I need the disc that tells a pipette user's thumb that the normal stroke is over. It sits on the plunger rod, on a knurled seat 3.53 mm across, directly under the shoulder of a hexagon 4 mm across flats.

With each stroke it comes down on the flat rim of a plastic stop, 11.6 mm inside and 15.4 mm outside. A ring magnet, 8 mm across, lies 1 mm below that rim, and must draw the disc as it approaches. The bore it travels in is never under 15.2 mm. Users may lean on the plunger with 100 N, and all of that passes through the disc into the rim. It mustn't creep along the rod or rust in a damp lab. 50,000 a year.

The magnet rules out the usual austenitic stainless, which it would hardly pull. Ferritic 430 is magnetic and doesn't rust in lab air, and it turns from 14 mm bar in one piece.

At 14 mm the disc overlaps the rim by 1.2 mm all round and still clears the bore by 0.6 mm a side. The landing ring is 48 mm², so 100 N presses on the plastic with about 2 MPa.

The 3.5 mm bore is a 0.03 mm press on the knurl. The press only has to hold the disc in place: the thumb's load comes through the hexagon's shoulder, on about 2.5 mm², or 40 MPa. A thickness of 2.5 mm keeps bending at the bore near 35 MPa, taking the disc as a simple cantilever. The striking side is faced in a second clamping, since it sets where the stroke ends. The chamfers are on the other side.

The part in CadQuery (millimetres):

```python
"""Pull piece."""

import cadquery as cq

PULL_D = 14
PULL_T = 2.5
PULL_BORE = 3.5

r, bore = PULL_D / 2, PULL_BORE / 2
result = (
    cq.Workplane("XZ")
    .polyline([
        (bore, 0),
        (r, 0),
        (r, PULL_T - 0.3),
        (r - 0.3, PULL_T),
        (bore + 0.15, PULL_T),
        (bore, PULL_T - 0.15),
    ])
    .close()
    .revolve(360, (0, 0, 0), (0, 1, 0))
)
```
